On a driverless carrier, both front castors hang on a 12 mm thick steel bridge that rocks on a 20 mm pin lying along the vehicle; this part holds the pin's front end and limits the rocking to 1.8° each way. Measured from the pin's axis at the bridge's mid-plane, the base plate's top is 27 mm below, a bulkhead's face is 49 mm behind, and the pin's seat must begin 30 mm ahead; the bridge's underside is level from 87 to 100 mm on each side, 3.1 mm above the axis. Openings for castors and cables leave metal for this part only up to 99 mm off the middle in the base plate, and from 80 to 108 mm in the bulkhead. A sensor bracket's foot, 80 mm wide and 3 mm thick, lies on the base plate in the middle and runs under the seat. The castors carry 2.7 kN together, at worst all on one of them, 190 mm off the pin and with its wheels trailing 32 mm further out; 150 are needed a year.

The part must be seat and stop at once, so I bend one U from 8 mm S235, laser cut. Its face carries the pin and its two legs run back to the bulkhead.

The legs' outer faces stand 98 mm off the middle and their tops lie level with the pin's axis. At 1.8° the bridge drops 98 × sin 1.8° = 3.1 mm there and lands on a leg. With all the load on one castor, the leg takes 2.7 × (190 + 32)/98 = 6.1 kN. The outer edge touches first; once it has bedded in, 8 × 12 mm carry this at 64 MPa.

Behind the bridge the legs rise as gussets against the bulkhead, starting 6 mm clear of the bridge. The face rises to 23 mm above the axis, to leave metal round the 20 mm seat. A notch 92 mm wide and 6 mm high passes the bracket's foot with 3 mm above it. The seat is reamed after welding, in line with the pin's other support.

CAD program (CadQuery, mm):

```python
"""Bridge cradle. A U on the base plate. Its face holds the bridge's pin over the scanner bracket's foot; its legs stop the bridge, and rise against the front bulkhead.
The origin lies on the floor at the vehicle's middle, with the front toward -y; the pin's axis meets the bridge's mid-plane at (0, -305, 65)."""

import cadquery as cq

BASE_Z = 30
BASE_T = 8
BASE_TOP = BASE_Z + BASE_T
BULKHEAD_Y = 250
BULKHEAD_T = 6
CASTOR_Y = 305
PIVOT_Z = 65
PIVOT_HUB = 46
PIN_D = 20
BRIDGE_T = 12
BRIDGE_SPAN = 60
CRADLE_X, CRADLE_T, CRADLE_R, CRADLE_TOP, CRADLE_NOTCH = 98, 8, 10, 138, (92, 6)
CRADLE_Y = CASTOR_Y + BRIDGE_SPAN / 2 + CRADLE_T


def block(x, front, back, radius):
    """A block as high as the U, from front to back, with its two front corners rounded."""
    return (
        cq.Workplane("XY", origin=(0, front, BASE_TOP))
        .box(2 * x, back - front, PIVOT_Z - BASE_TOP, centered=(True, False, False))
        .edges("|Z and <Y")
        .fillet(radius)
    )


x, back, r = CRADLE_X, -BULKHEAD_Y - BULKHEAD_T, PIVOT_HUB / 2
front = cq.Workplane("XZ", origin=(0, -CRADLE_Y, 0))

leg = (
    cq.Workplane("YZ", origin=(-x, 0, 0))
    .polyline([(BRIDGE_T - CASTOR_Y, PIVOT_Z), (back, PIVOT_Z), (back, CRADLE_TOP), (back - 10, CRADLE_TOP)])
    .close()
    .extrude(CRADLE_T)
)
hub = (
    front
    .polyline([(-3 * r, PIVOT_Z), (3 * r, PIVOT_Z), (r, PIVOT_Z + r), (-r, PIVOT_Z + r)])
    .close()
    .extrude(-CRADLE_T)
)
notch = (
    front
    .center(0, (BASE_Z + BASE_TOP + CRADLE_NOTCH[1]) / 2)
    .rect(CRADLE_NOTCH[0], BASE_TOP + CRADLE_NOTCH[1] - BASE_Z)
    .extrude(-CRADLE_T)
    .edges("|Y")
    .fillet(4)
)
pin = front.center(0, PIVOT_Z).circle(PIN_D / 2).extrude(-CRADLE_T)

cradle = (
    block(x, -CRADLE_Y, back, CRADLE_R + CRADLE_T)
    .cut(block(x - CRADLE_T, -CRADLE_Y + CRADLE_T, back, CRADLE_R))
    .union(leg)
    .union(leg.mirror("YZ"))
    .union(hub)
    .cut(notch)
    .cut(pin)
)

result = cradle
```
